- One cheek of a wheel fork under a rail-borne loading robot. Two identical cheeks hold each wheel's fixed axle.
- Datum: the axle's axis and the wheel's middle.
- Fork's bridge: a plate 300 mm long along the rail, its underside 145 mm above the axle.
- Room across: from the wheel's side at 38 mm to 75 mm. The rail's top is 125 mm below the axle.
- Axle and its sleeve are 60 mm in diameter where they pass the cheeks. On the outer side an axle flange has four M8 screws on an 80 mm circle.
- A safety hook is screwed to the end face, 150 mm from the axle, by M16 screws 25 mm below and 105 mm above it.
- Loads: up to 15 kN upward on one cheek; 5.7 kN sideways, all on the outer one.
- 480 a year.

Thickness comes first: the end face must take M16 threads, and the wheel needs air. A 30 mm plate, from 45 to 75 mm, leaves 7 mm beside the wheel and 7 mm of steel on each side of the threads.

S235 is flame-cut to shape and welded under the bridge over its full 300 mm. The outer cheek bends there under the side load: 5,700 x 145 / 45,000 = 18 MPa. In the bore the wheel's load presses with only 15,000 / (60 x 30) = 8 MPa.

The lower edge stays 57 mm above the rail. On the side away from the hook the corner is cut off at a slant, since no screw or load needs it.

The 60 mm bore is cut small and finished only after the fork is welded, both cheeks in line; otherwise welding would tilt the axle. The four M8 threads go through, so one part serves on either side of the wheel.

CAD program (FreeCAD, mm):

```python
"""Wheel carrier. One stands on each side of a wheel. The axle is z, counted from one face of the plate and not from the wheel's middle; x points to the hook's end, and y is up."""

import math
import FreeCAD as App
import Part
from FreeCAD import Vector

LEAD_IN = 1
PITCH = {4: 0.7, 5: 0.8, 6: 1, 8: 1.25, 10: 1.5, 12: 1.75, 16: 2, 20: 2.5}
TAP_DRILL = {4: 3.3, 5: 4.2, 6: 5, 8: 6.8, 10: 8.5, 12: 10.2, 16: 14, 20: 17.5}
COLLAR = 60
WHEEL_D = 250
CARRIER_LENGTH = 300
CARRIER_THICK = 30
CARRIER_TOP = 385
AXLE_CIRCLE = 80
RAIL, RAIL_HEAD = (70, 8), (55, 25)  # a tee EN 10055, and the bright flat h11 that is welded along its web: wheels run on it, and the hooks' rollers under it
SLEEPER = (1770, 140, 20)
RAIL_TOP = SLEEPER[2] + RAIL[0] + RAIL_HEAD[1]
WHEEL_Z = RAIL_TOP + WHEEL_D / 2
HOOK_SCREWS = (215, 345)
X, Z = Vector(1, 0, 0), Vector(0, 0, 1)


def polar(length, angle):
    return length * math.cos(math.radians(angle)), length * math.sin(math.radians(angle))


def ring(circle, count, start=0):
    """Points on a bolt circle round the axle."""
    return [Vector(*polar(circle / 2, start + 360 * k / count), 0) for k in range(count)]


def plate(points, thickness):
    """A flat piece cut from sheet or plate, lying on z = 0, through corners (x, y) or (x, y, radius)."""
    corners = [Vector(p[0], p[1], 0) for p in points]
    blank = Part.Face(Part.makePolygon(corners + corners[:1])).extrude(Z * thickness)
    for p in points:
        if len(p) > 2:
            middle = Vector(p[0], p[1], thickness / 2)
            blank = blank.makeFillet(p[2], [e for e in blank.Edges if e.CenterOfMass.distanceToPoint(middle) < 1e-3])
    return blank


def seat(part, d, length):
    """A seat right through, with a lead-in at each end."""
    r = d / 2
    part = part.cut(Part.makeCylinder(r, length + 2, Vector(0, 0, -1)))
    part = part.cut(Part.makeCone(r + LEAD_IN, r, LEAD_IN))
    return part.cut(Part.makeCone(r, r + LEAD_IN, LEAD_IN, Vector(0, 0, length - LEAD_IN)))


def tapped(part, spots, way, size, depth):
    """A blind hole is drilled three pitches past its thread."""
    core, deep = TAP_DRILL[size] / 2, depth + 3 * PITCH[size]
    inward = way * -1
    for p in spots:
        part = part.cut(Part.makeCylinder(size / 2, depth, p, inward))
        part = part.cut(Part.makeCylinder(core, deep, p, inward))
        part = part.cut(Part.makeCone(core, 0, 0.6 * core, p + inward * deep, inward))
    return part


half, top = CARRIER_LENGTH / 2, CARRIER_TOP - WHEEL_Z
carrier = plate([(-half, top), (-half, 60, 30), (-45, -68, 40), (half, -68, 10), (half, top)], CARRIER_THICK)
carrier = seat(carrier, COLLAR, CARRIER_THICK)
for p in ring(AXLE_CIRCLE, 4, 45):
    carrier = carrier.cut(Part.makeCylinder(8 / 2, CARRIER_THICK + 2, p - Z))
carrier = tapped(carrier, [Vector(half, z - WHEEL_Z, CARRIER_THICK / 2) for z in HOOK_SCREWS], X, 16, 28)

result = carrier
Part.show(result)
```
